A CEE 7/3 socket must earth its plug through two strips on the plug's sides. The strips are 32 mm apart and lie in grooves 4 mm wide; the plug body is 36.5 mm across. This contact joins both sides to a flat earth rail, 7 mm wide, that runs behind it along the same line. Taking the back of the socket's floor as datum, contact is wanted 11 to 12 mm towards the plug, with at least 4 N on each side. The socket gives each side a recess 7 mm long and 6.2 mm wide, centred 17.7 mm from the middle and reaching 16.4 mm forward. A 1.6 mm peg marks the centre. The contact is spot-welded to the rail 8 mm to each side of the peg. The plug may go in either way round, thousands of times. 450,000 a year.

A single U of 0.6 mm phosphor bronze, stamped and bent on a multi-slide, gives both springs and their link. At rest the arms are 29.5 mm apart, so a plug spreads each by 1.25 mm.

Spreading them should take about 6 N a side, an estimate to be tested. At that force the stress is near 240 MPa where the arm narrows: 6 N x 5.9 mm on 2.5 x 0.6 mm.

Only a 2.5 mm tongue enters the plug's 4 mm groove. The full width stays in the foot, 18.9 mm from the centre and outside the plug. A rib 0.4 mm high stiffens each foot. The tips flare outward to lead the plug in and have rounded corners. A 2.2 mm hole fits over the peg.

The model, in OpenSCAD:

```openscad
/* Earth clip. Z = 0 is the back of the socket's floor, and the plug lies towards -Z. */

$fn = 96;
eps = 0.01;

WELL_D = 38.4;
PEG_HOLE = 2.2;
// the wide foot stands in the well's wall; only the tongue enters a plug's groove of 4
CLIP_T = 0.6;
CLIP_W = 5.5;
CLIP_LINE = [[19.2, 0], [19.2, -6.5], [14.6, -11.8], [17.6, -15.6]];  // 29.5 across; a plug spreads it to 32, with 6 N
TONGUE_W = 2.5;
TONGUE_R = 1;
TONGUE_TAPER = [-4.4, -5.9];
RIB_Z = -3.7;
RIB_L = 2.2;
RIB_W = 0.8;
RIB_H = 0.4;
RIB_R = 0.3;

tip = CLIP_LINE[len(CLIP_LINE) - 1];
tip_direction = tip - CLIP_LINE[len(CLIP_LINE) - 2];

function reversed(list) = [for (i = [len(list) - 1 : -1 : 0]) list[i]];

// The arc that one side of a strip follows round the corner p, between the normals n and m.
function bend(p, n, m, side, thickness) =
    let (
        turn = atan2(cross(n, m), n * m),
        middle_r = sign(turn) * 2.5 * thickness,
        centre = p + (n + m) * middle_r / (1 + n * m),
        r = side * thickness / 2 - middle_r,
        start = atan2(n.y, n.x),
        steps = ceil($fn * abs(turn) / 360)
    )
    [for (i = [0 : steps]) let (a = start + turn * i / steps) centre + r * [cos(a), sin(a)]];

// A symmetric strip, bent along a middle line with inner radii of twice its thickness; its base lies on Z = 0.
module make_spring_strip(half, thickness, width) {
    middle = concat([for (p = reversed(half)) [-p.x, p.y]], half);
    last = len(middle) - 1;
    normals = [
        for (i = [1 : last])
            let (d = middle[i] - middle[i - 1])
            [-d.y, d.x] / norm(d)
    ];
    sides = [
        for (side = [1, -1])
            concat(
                [middle[0] + normals[0] * side * thickness / 2],
                [
                    for (i = [1 : last - 1])
                        each bend(middle[i], normals[i - 1], normals[i], side, thickness)
                ],
                [middle[last] + normals[last - 1] * side * thickness / 2]
            )
    ];

    translate([0, 0, thickness / 2])
        rotate([90, 0, 0])
            linear_extrude(width, center = true)
                polygon(concat(sides[0], reversed(sides[1])));
}

// the arms narrow to lead-in tongues
module beside_tongue() {
    edge = [
        [CLIP_W / 2 + eps, TONGUE_TAPER[0] + eps],
        [TONGUE_W / 2, TONGUE_TAPER[1]],
        [TONGUE_W / 2, tip.y - 1],
        [CLIP_W, tip.y - 1]
    ];
    translate([0, 0, CLIP_T / 2])
        rotate([90, 0, 90])
            linear_extrude(2 * WELL_D, center = true)
                polygon(edge);
}

// The waste outside one rounded corner of the right tongue's tip.
module tongue_corner() {
    translate([tip.x, 0, tip.y + CLIP_T / 2])
        rotate([0, atan2(tip_direction.x, tip_direction.y), 0])
            rotate([90, 0, 90])
                linear_extrude(CLIP_T + 2 * eps, center = true)
                    translate([TONGUE_W / 2 - TONGUE_R, -TONGUE_R])
                        difference() {
                            square(TONGUE_R + eps);
                            circle(TONGUE_R);
                        }
}

// The rib's tapered body, pointing inwards from z off the middle of the right (1) or left (-1) arm.
module make_rib(arm, z) {
    translate([arm * (CLIP_LINE[0].x - z), 0, RIB_Z + CLIP_T / 2])
        rotate([0, -90 * arm, 0])
            hull()
                for (x = [-1, 1], y = [-1, 1])
                    translate([x * (RIB_L / 2 - RIB_R), y * (RIB_W / 2 - RIB_R), -eps])
                        cylinder(h = RIB_H + eps, r1 = RIB_R + RIB_H + eps, r2 = RIB_R);
}

difference() {
    union() {
        make_spring_strip(CLIP_LINE, CLIP_T, CLIP_W);

        // a rib is embossed in each arm
        for (arm = [1, -1])
            make_rib(arm, CLIP_T / 2);
    }

    for (side = [0, 1])
        mirror([0, side, 0]) {
            beside_tongue();
            for (arm = [0, 1])
                mirror([arm, 0, 0])
                    tongue_corner();
        }

    for (arm = [1, -1])
        make_rib(arm, -CLIP_T / 2);

    translate([0, 0, -eps])
        cylinder(h = CLIP_T + 2 * eps, d = PEG_HOLE);
}
```
